One part must clamp a servomotor's rear bearing and carry the resolver concentric with it. Datum is the bearing's rear face, z rearward.

The bearing is 62 mm outside, in a bore of 62.02 mm. A shim between it and a circlip in front, chosen from 0.2 to 0.9 mm for each motor, sets its place in the bore. The housing's wall ends at z = 2 with a 0.5 mm shim, and at z = 1.6 to 2.3 over the whole range. It has four M4 threads on an 82 mm circle at 0°, 90° and so on, for M4 x 12 screws tightened to 1.5 N m. The clamping force must reach the bearing's outer ring, whatever the tolerances.

The resolver's casing is 52 mm across, with a flange 57 mm across and 2 thick whose front face belongs at z = 16.3. It is turned by hand to its zero, then locked by a ring with four M3 x 10 screws on a 63 mm circle at 45°. That ring is 3 mm thick and must press on the flange, not on this part. A 30 mm shaft with its circlip turns inside. About 100 °C. 6,000 a year.

All its working faces are concentric, so it is turned from hollow bar in free-cutting steel, which also takes the small M3 threads well.

The spigot is 61.96 mm across and 2.5 mm long. The wall lies only 2 mm behind the bearing, so the 92 mm flange stands 0.5 mm off it. The choice of shim moves that gap between 0.2 and 0.9 mm. With the thinnest shim that is too little: the bearing may be 0.12 mm narrow and the circlip in front of the shim 0.07 mm thin, which leaves 0.01 mm for all errors of turning and boring. The flange can then meet the wall before the spigot clamps the bearing, so the part as drawn misses that need. The spigot must become 2.8 mm long (`RETAINER_GAP = 0.8`), with the flange as thick as now and the hub still ending at z = 18. The gap is then 0.5 to 1.2 mm, of which those two leave at least 0.31 mm, and the screws still reach 12 - 5.5 - 1.2 = 5.3 mm into the wall. At 1.5 N m each gives about 1.5 / (0.2 × 0.004) = 1.9 kN, 7.5 kN in all. The flange is 5.5 mm thick to carry that across the gap.

A 70 mm hub rises to z = 18. Its bore of 52.04 mm centres the resolver and lets it turn. The flange's seat is 1.7 mm deep, so the 2 mm flange stands 0.3 mm proud and the locking ring presses on it alone. The M3 threads are 9 mm deep, and the screws use 6.7 mm of them.

The part in build123d (millimetres):

```python
"""Bearing retainer."""

import math
from build123d import *

FRONT_L = 36
JACKET_L = 105
REAR_L = 71
JACKET_AT = FRONT_L
REAR_AT = JACKET_AT + JACKET_L
COVER_AT = REAR_AT + REAR_L
LEAD_IN = 0.5
PILOT_PLAY = 0.04
REAR_BEARING = (30, 62, 16)
REAR_BEARING_AT = 194
RETAINER_AT = REAR_BEARING_AT + REAR_BEARING[2]
RETAINER_D = 92
RETAINER_T = 5.5
RETAINER_GAP = 0.5  # the flange stands off, so that the spigot clamps the bearing; must become 0.8 for the thinnest shim
RETAINER_SCREW = (4, 12)  # tightened to 1.5 N m
RETAINER_SPIGOT = COVER_AT - RETAINER_AT + RETAINER_GAP
RETAINER_HUB_D = 70
RETAINER_L = 18
RETAINER_CIRCLE = 82
RESOLVER_D = 52
RESOLVER_FLANGE = (57, 2)  # diameter, thickness
RESOLVER_SEAT = 1.7
CLAMP_THREAD_L = 9
CLAMP_CIRCLE = 63
CLAMP_SCREW = (3, 10)  # tightened to 0.5 N m
PITCH = {3: 0.5, 4: 0.7, 5: 0.8, 6: 1, 8: 1.25, 10: 1.5}
TAP_DRILL = {3: 2.5, 4: 3.3, 5: 4.2, 6: 5, 8: 6.8, 10: 8.5}
CLEARANCE = {3: 3.4, 4: 4.5, 5: 5.5, 6: 6.6}
DRILL_POINT = 140
UP = (Align.CENTER, Align.CENTER, Align.MIN)


def tan(degrees):
    return math.tan(math.radians(degrees))


def turned(point, degrees):
    c, s = math.cos(math.radians(degrees)), math.sin(math.radians(degrees))
    return (point[0] * c - point[1] * s, point[0] * s + point[1] * c, *point[2:])


def on_circle(diameter, count=4, start=0):
    return [turned((diameter / 2, 0), start + 360 * k / count) for k in range(count)]


def profile(corners, z=0):
    with BuildSketch() as sketch:
        Polygon(*[c[:2] for c in corners], align=None)
        for radius in {c[2] for c in corners} - {0}:
            spots = [Vector(c[:2]) for c in corners if c[2] == radius]
            fillet([v for v in sketch.vertices() if any((Vector(v) - p).length < 1e-4 for p in spots)], radius)
    return sketch.sketch.moved(Location((0, 0, z)))


def half_section(*points):
    """A section to revolve about z: corners (diameter, z), or (diameter, z, radius) where they are rounded."""
    with BuildSketch(Plane.XZ) as sketch:
        add(profile([(d / 2, z, sum(radius)) for d, z, *radius in points]))
    return sketch.sketch


def blind_depth(d, thread, spare=3):
    """A tapped hole is drilled some pitches deeper than its thread."""
    return thread + spare * PITCH[d]


def tapped_hole(d, thread, spare=3):
    """A blind tapped hole from z = 0 downward."""
    drill, depth = TAP_DRILL[d], blind_depth(d, thread, spare)
    with BuildPart() as hole:
        revolve(half_section((0, 0), (d, 0), (d, -thread), (drill, -thread), (drill, -depth),
                             (0, -depth - drill / 2 / tan(DRILL_POINT / 2))), Axis.Z)
    return hole.part


def retainer_contour():
    spigot, flange = REAR_BEARING[1] - PILOT_PLAY, RETAINER_SPIGOT + RETAINER_T
    return [(spigot - 2 * LEAD_IN, 0), (spigot, LEAD_IN), (spigot, RETAINER_SPIGOT), (RETAINER_D, RETAINER_SPIGOT), (RETAINER_D, flange),
            (RETAINER_HUB_D, flange), (RETAINER_HUB_D, RETAINER_L - LEAD_IN), (RETAINER_HUB_D - 2 * LEAD_IN, RETAINER_L)]


bore, seat = RESOLVER_D + PILOT_PLAY, RETAINER_L - RESOLVER_SEAT
with BuildPart() as retainer:
    revolve(half_section((bore + 3, 0), *retainer_contour(), (RESOLVER_FLANGE[0] + 0.4, RETAINER_L), (RESOLVER_FLANGE[0] + 0.4, seat),
                         (bore + 2 * LEAD_IN, seat), (bore, seat - LEAD_IN), (bore, 1.5)), Axis.Z)
    with Locations(*on_circle(RETAINER_CIRCLE)):
        Cylinder(CLEARANCE[RETAINER_SCREW[0]] / 2, RETAINER_L, align=UP, mode=Mode.SUBTRACT)
    with Locations(*[(*p, RETAINER_L) for p in on_circle(CLAMP_CIRCLE, start=45)]):
        add(tapped_hole(CLAMP_SCREW[0], CLAMP_THREAD_L), mode=Mode.SUBTRACT)

result = retainer.part
```
